Two upright side plates, 1,320 mm apart inside, carry a belt conveyor under a crusher and up to the front. Positions are x/height in mm; x runs rearward.
- Lower edge: level at 410 back from x −920; from there to x −3480 it climbs at 8.3°, and ahead of −4199/1023 at 23°.
- Front: meets the head plate from −5529/1588 to −5534/2090.
- Tail drum: axis 2640/620, adjustable 30 forward and 125 rearward. Bearing bolts: M16, 143 square. Its 80 mm journals enter from above.
- Belt rollers, M16: −5122/1464, −3690/1010, −900/512.
- Nip guard of the front roller, an 80 square tube welded between the plates: −5209/1510.
- Hold-down wheels, on stub axles welded to the inside, 110 across: −3084/1231, −995/938.
- Impact bed, M16: −350/680, 650/680.
- Idler frame, M12: −5234/1642, −5170/1615.
- Tail cover, M6: 2435/760, 2735/760.
- Hanger pads, 100 across: −4500/1250, −2620/860, 600/600.
- Overhang ahead of the front hanger: about 1 t, centred 2 m out (estimate), on both plates.
- Dust, rain; 80 a year.

The plate has to follow a belt that bends twice, so it is thermally cut to that shape from 6 mm S355. It stays flat and fits either side of the conveyor.

Most of it is 450 to 470 mm deep. At the front hanger the overhang gives 1,000 × 9.81 × 2 = 19.6 kN·m, and two plates resist with 2 × 6 × 460² / 6 = 423,000 mm³: 46 MPa.

At the tail, the drum has 155 mm of travel. Each of the four bolts therefore needs a slot of 173 x 18 mm; at 143 mm centres the two in a row run together into one of 316 x 18 mm. The journal's slot is 241 x 86 mm. A second slot, 86 mm wide, opens it to the top edge, so the welded drum with its 80 mm journals can be lowered in whole.

The front roller's bolt lies only 45 mm above the lower edge. A round ear of 130 mm diameter widens the plate there and leaves 56 mm of metal round the hole; a second ear overlaps it just ahead.

The model, in CadQuery:

```python
"""Conveyor side."""

import math
import cadquery as cq


def xz(frame, x, z):
    return (frame * cq.Location((x, 0, z))).toTuple()[0][::2]


def polar(radius, angle, centre=(0, 0)):
    return (centre[0] + radius * math.cos(math.radians(angle)), centre[1] + radius * math.sin(math.radians(angle)))


def grid(us, vs):
    return [(u, v) for u in us for v in vs]


def about(half, middle=0):
    return (middle - half, middle + half)


def shifted(spots, by):
    return [(u + by[0], v + by[1]) for u, v in spots]


def run_normal(a, b):
    """The angle of the outward normal of a belt that runs counter-clockwise from wheel a to wheel b, each (u, v, radius)."""
    return math.degrees(math.atan2(b[1] - a[1], b[0] - a[0]) - math.acos((a[2] - b[2]) / math.dist(a[:2], b[:2])))


def beside_run(a, b, along, out):
    """A spot outside that run."""
    return polar(along, run_normal(a, b) + 90, polar(a[2] + out, run_normal(a, b), a))


M6 = 6
FREE_M12 = 14
FREE_M16 = 18
CONVEYOR_T = 6
BELT_T = 10
DRUM_D = 324
# the lower edge of the three reaches
RISE = cq.Location((-3720, 0, 820), (0, 1, 0), 23)
RAMP = cq.Location((-920, 0, 410), (0, 1, 0), 8.3)
FLAT = cq.Location((0, 0, 410))
HEAD_ON_RISE, TAIL_DRUM = (-4765, 220), (2640, 620)
HEAD_DRUM = xz(RISE, *HEAD_ON_RISE)
HEAD_TROUGHS = (-3680, -2680)
TROUGHS = [frame * cq.Location((u, 0, 0)) for frame, us in ((RISE, (*HEAD_TROUGHS, -1680, -600)), (RAMP, (-2300, -1400, -500)), (FLAT, [1850])) for u in us]
BOLTED_TROUGHS = 3  # the frames under engine and crusher are welded in, and tie the sides; their rolls lift out
TROUGH_BOLTS = grid(about(35), [165])
IMPACT_BED_BOLTS = grid((-350, 650), [270])
BEND_ROLLERS, BEND_ROLLER_D = [(-3690, 1010), (-900, 512)], 108
RETURN_ROLLER_REACHES, RETURN_EAR_D = (3220, 1940), 130  # along the return run from head drum and second bend roller
BELT_WHEELS = [(*HEAD_DRUM, DRUM_D / 2), *((*spot, BEND_ROLLER_D / 2) for spot in BEND_ROLLERS), (*TAIL_DRUM, DRUM_D / 2)]
RETURN_ROLLERS = [beside_run(*run, reach, BELT_T + BEND_ROLLER_D / 2) for run, reach in zip((BELT_WHEELS[:2], BELT_WHEELS[2:]), RETURN_ROLLER_REACHES)]
BELT_ROLLERS = BEND_ROLLERS + RETURN_ROLLERS
NIP_BAR = beside_run(*BELT_WHEELS[:2], RETURN_ROLLER_REACHES[0] - 98, BELT_T + 44)  # a tie that closes the open return roller's nip to 4
HEAD_JOINT = [(-1965, 0), (-2215, 572)]
BIG_FLANGE_BOLTS = grid(about(71.5), about(71.5))
CONVEYOR_SIDE_OUTLINE = [(2950, 480), (2810, 410), (-920, 410), (-3480, 785), (-4200, 840), xz(RISE, -520, 0), xz(RISE, *HEAD_JOINT[0]), xz(RISE, -2166, 460),
    xz(RISE, 0, 460), (-3160, 1300, 100), (-3010, 1300, 100), (-2750, 1135), (-1200, 920), (-1080, 1015, 60), (-900, 1015, 40), (-860, 880), (2830, 880), (2950, 810)]
CONVEYOR_SIDE_CUTOUT = (*about(43, TAIL_DRUM[0]), TAIL_DRUM[1], 890)
CONVEYOR_SIDE_BORE = 86
TAIL_COVER_X = 2585
TAIL_COVER_BOLTS = grid(about(150, TAIL_COVER_X), [760])
TAKE_UP_IN, TAKE_UP_OUT = 30, 125  # the tail drum's travel, 1.4% of the centres


def plate(corners):
    """A polygon; a corner (u, v, radius) is rounded."""
    body = cq.Workplane("XZ").polyline([corner[:2] for corner in corners]).close().extrude(CONVEYOR_T / 2, both=True)
    for u, v, radius in (corner for corner in corners if len(corner) > 2):
        body = body.edges(cq.selectors.NearestToPointSelector((u, 0, v))).fillet(radius)
    return body


def holes(diameter, spots):
    return cq.Workplane("XZ").pushPoints(spots).circle(diameter / 2).extrude(CONVEYOR_T, both=True)


def slot(length, width, radius, spot):
    return cq.Workplane("XY").box(length, 2 * CONVEYOR_T, width).edges("|Y").fillet(radius).translate((spot[0], 0, spot[1]))


travel, middle = TAKE_UP_IN + TAKE_UP_OUT, (TAIL_DRUM[0] + (TAKE_UP_OUT - TAKE_UP_IN) / 2, TAIL_DRUM[1])

side = plate(CONVEYOR_SIDE_OUTLINE)
for spot in (RETURN_ROLLERS[0], NIP_BAR):
    side = side.union(cq.Workplane("XZ").moveTo(*spot).circle(RETURN_EAR_D / 2).extrude(CONVEYOR_T / 2, both=True))

side = (
    side
    .cut(holes(FREE_M12, [xz(t, *b) for t in TROUGHS[len(HEAD_TROUGHS):BOLTED_TROUGHS] for b in TROUGH_BOLTS]))
    .cut(holes(FREE_M16, BELT_ROLLERS + [xz(FLAT, *spot) for spot in IMPACT_BED_BOLTS]))
)

for spot in shifted(BIG_FLANGE_BOLTS, middle):
    side = side.cut(slot(travel + FREE_M16, FREE_M16, 8, spot))
side = side.cut(slot(travel + CONVEYOR_SIDE_BORE, CONVEYOR_SIDE_BORE, 40, middle))

u0, u1, v0, v1 = CONVEYOR_SIDE_CUTOUT
side = side.cut(
    cq.Workplane("XZ")
    .polyline([(u0, v0), (u1, v0), (u1, v1), (u0, v1)])
    .close()
    .extrude(CONVEYOR_T, both=True)
)

result = side.cut(holes(M6, TAIL_COVER_BOLTS))
```
